- Holds a worm in mesh with its wheel. One design must serve both the pan and the tilt axis of a camera head; 400 a year.
- Datum: wheel axis z, wheel mid plane z = 0. The worm runs along y at x = 26; mm.
- Worm: tip 11.4 across; two 625 bearings (16 outside, 5 wide), outer faces at y = ±22, with a 0.5 shim at +22.
- Servo: face at y = −46, 16 spigot, M3 screws at z = ±14.5.
- Wheel: 44 across.
- At pan: a plate lies on z = 18, with a 48 spigot 2 high round the wheel axis. M4 screws pass along z at (12, ±26.5).
- At tilt: a plate lies on y = 40, with M4 screws at (26, ±13) and 3.03 dowel holes at (18, ±13). The room there is z ±19, x up to 40.5.
- Encoder read head: at x = 6, M3 screws at y = 35, z = 2 and 12.
- Load: 286 N along the worm at 6 N m of output.
- Greased, enclosed.

The centre distance has to come right without setting, on two axes that are mounted differently. So one 6061 block, 30 × 86 × 36 mm, carries both sets of locating features. A 48 mm arc lies on the pan spigot, and two reamed 3 mm holes in the end face place the block at tilt.

Both bearings sit in one 16 mm bore, cut 68.5 mm deep from the servo's end, so they line up without a second setting. The bore stops at y = 22.5, where a shoulder takes the shim and the worm's thrust towards that end. A 12.5 mm hole runs on through the end. The same bore also centres the servo.

The arc cuts into the bore, and that opening is where worm and wheel meet. The arc's 24 mm radius clears the wheel by 2 mm.

A thickness of 36 mm leaves 1 mm on each side at tilt. The outer wall beside the bore is 2 mm.

The part in FreeCAD (millimetres):

```python
"""Worm bracket. At pan its arc lies on the plate's spigot, and at tilt two dowels place it: the centre distance needs no setting."""

import FreeCAD as App
import Part
from FreeCAD import Vector

WORM_MODULE = 0.7
WORM_TEETH = 60
WORM_PITCH_D = 10
WORM_X = (WORM_MODULE * WORM_TEETH + WORM_PITCH_D) / 2
WORM_SHOULDER = 17
WORM_SHIM = 0.5
BRACKET_X, BRACKET_Y, BRACKET_HALF = (6, 36), (-46, 40), 18
BRACKET_SCREWS, SERVO_EAR, HANGER_Z, READ_HEAD_SCREWS = [(12, -26.5), (12, 26.5)], 14.5, 13, [(35, 2), (35, 12)]
BRACKET_ARC = 48
BRACKET_DOWELS = [(18, -HANGER_Z), (18, HANGER_Z)]
PITCH = {3: 0.5, 4: 0.7, 5: 0.8, 6: 1, 8: 1.25}
CLEAR = {3: 3.4, 4: 4.5, 5: 5.5, 6: 6.6, 8: 9}
REAM_ROOM = 1


def top(z):
    return App.Placement(Vector(0, 0, z), App.Rotation())


def drill(part, plane, spots, d, depth):
    """Holes into the plane's face; a negative depth goes along its normal."""
    for u, v in spots:
        hole = Part.makeCylinder(d / 2, abs(depth), Vector(u, v, 0), Vector(0, 0, -depth))
        part = part.cut(hole.transformed(plane.toMatrix()))
    return part


def tap(part, plane, spots, m, depth):
    """Blind threads, drilled three pitches deeper."""
    part = drill(part, plane, spots, m, depth)
    return drill(part, plane, spots, round(m - PITCH[m] + 0.01, 1), depth + 3 * PITCH[m] * depth / abs(depth))


def ream(part, plane, spots, d, depth):
    """Blind dowel holes, drilled a little deeper."""
    part = drill(part, plane, spots, d, depth)
    return drill(part, plane, spots, d - 0.2, depth + REAM_ROOM * depth / abs(depth))


def disc(d, z0, z1):
    return Part.makeCylinder(d / 2, z1 - z0, Vector(0, 0, z0))


def block(x, y, z):
    """A box between the limits x, y and z."""
    return Part.makeBox(x[1] - x[0], y[1] - y[0], z[1] - z[0], Vector(x[0], y[0], z[0]))


def both(half):
    return -half, half


# u runs along x and v along z on both ends, with the normal to -y
upright = App.Rotation(Vector(1, 0, 0), 90)
motor_end, far_end = [App.Placement(Vector(0, y, 0), upright) for y in BRACKET_Y]
# u runs along y and v along z, with the normal to +x
inner_side = App.Placement(Vector(BRACKET_X[0], 0, 0), App.Rotation(Vector(1, 1, 1), 120))

bracket = block(BRACKET_X, BRACKET_Y, both(BRACKET_HALF))
bracket = bracket.cut(disc(BRACKET_ARC, *both(BRACKET_HALF)))
bracket = drill(bracket, motor_end, [(WORM_X, 0)], 16, WORM_SHOULDER + 5 + WORM_SHIM - BRACKET_Y[0])  # two 625 bearings and the servo's spigot
bracket = drill(bracket, far_end, [(WORM_X, 0)], 12.5, -20)
bracket = drill(bracket, top(BRACKET_HALF), BRACKET_SCREWS, CLEAR[4], 2 * BRACKET_HALF)
bracket = tap(bracket, motor_end, [(WORM_X, v) for v in both(SERVO_EAR)], 3, 8)
bracket = tap(bracket, far_end, [(WORM_X, v) for v in both(HANGER_Z)], 4, -8)
bracket = ream(bracket, far_end, BRACKET_DOWELS, 3, -5)
bracket = tap(bracket, inner_side, READ_HEAD_SCREWS, 3, -6)

result = bracket
Part.show(result)
```
